Collect the return current of eight drone motors and share it among four battery packs, inside a hub. The motors' sockets have 6 mm pins on a radius of 109 mm, every 45 degrees from 22.5. The packs' cable lugs, 14 mm wide, go on M6 studs at 103 mm, 5 degrees either side of the x axis at both ends. Insulating blocks offer M4 threads at 101 mm on the diagonals. A lamp that warns of a live bus has one lead's ring terminal under the screw at 315 degrees, and the other's under a screw of the opposite pole, 32 mm further out. Posts reach out to 86 mm, and the opposite pole begins at 120 mm. Each pack brings 96 A in hover and 330 A for 3 s. Damp air gets in. One per aircraft, 60 a year.

All the connections lie on nearly the same radius, so a flat ring joins them with no wiring of its own. Laser-cut copper sheet suits 60 a year.

It runs from 92 to 114 mm radius. That leaves 6 mm of air both to the posts and to the other pole, and enough width for the lugs. The sheet is 1.9 mm thick. The narrowest place is beside a socket's hole, with 29.6 mm². Even if all of a pack's 96 A passed there, it would make 3.2 A/mm², and 330 A would make 11, which warms the copper by about 2 degrees in 3 s.

Eight holes of 6.4 mm take the pins, which are soldered. Four of 6 mm take pressed-in studs, and four of 4.5 mm the screws to the blocks. The ring is tinned against damp and coated with epoxy, except under lugs and sockets and in a 10 mm circle round the screw hole at 315 degrees, where the lamp's terminal needs bare metal. The coat keeps a dropped tool from bridging the two poles' sheets, but not their nuts, studs and lamp screws, which stay bare. These must get insulating caps before a pack is plugged in.

The part in OpenSCAD (millimetres):

```openscad
// Minus ring.

$fn = 360;
eps = 0.01;

arm_count = 8;
arm_step = 360 / arm_count;
bus_rings = [[92, 114], [120, 142]];
bus_t = 1.9;
bus_pins = [109, 125];
bus_pin_d = 6;
bus_screw_rs = [101, 133];
lug_angles = [5, 85];
clear_4 = 4.5;

arm_angles = [for (k = [0 : arm_count - 1]) arm_step / 2 + k * arm_step];
diagonals = [45, 135, 225, 315];
packs = [[1, 1], [-1, 1], [-1, -1], [1, -1]];

which = 0;

// Where the four packs' leads are bolted to a ring.
module lug_places(which) {
    x = cos(lug_angles[which]);
    y = sin(lug_angles[which]);
    for (s = packs)
        rotate(atan2(s[1] * y, s[0] * x))
            translate([(bus_rings[which][0] + bus_rings[which][1]) / 2, 0])
                children();
}

module polar(r, angles) {
    for (a = angles)
        rotate(a)
            translate([r, 0])
                children();
}

module ring(which) {
    linear_extrude(bus_t)
        difference() {
            circle(bus_rings[which][1]);
            circle(bus_rings[which][0]);
            polar(bus_pins[which], arm_angles)
                circle(d = bus_pin_d + 0.4, $fn = 96);
            lug_places(which)
                circle(3, $fn = 96);
            polar(bus_screw_rs[which], diagonals)
                circle(d = clear_4, $fn = 96);
        }
}

ring(which);
```
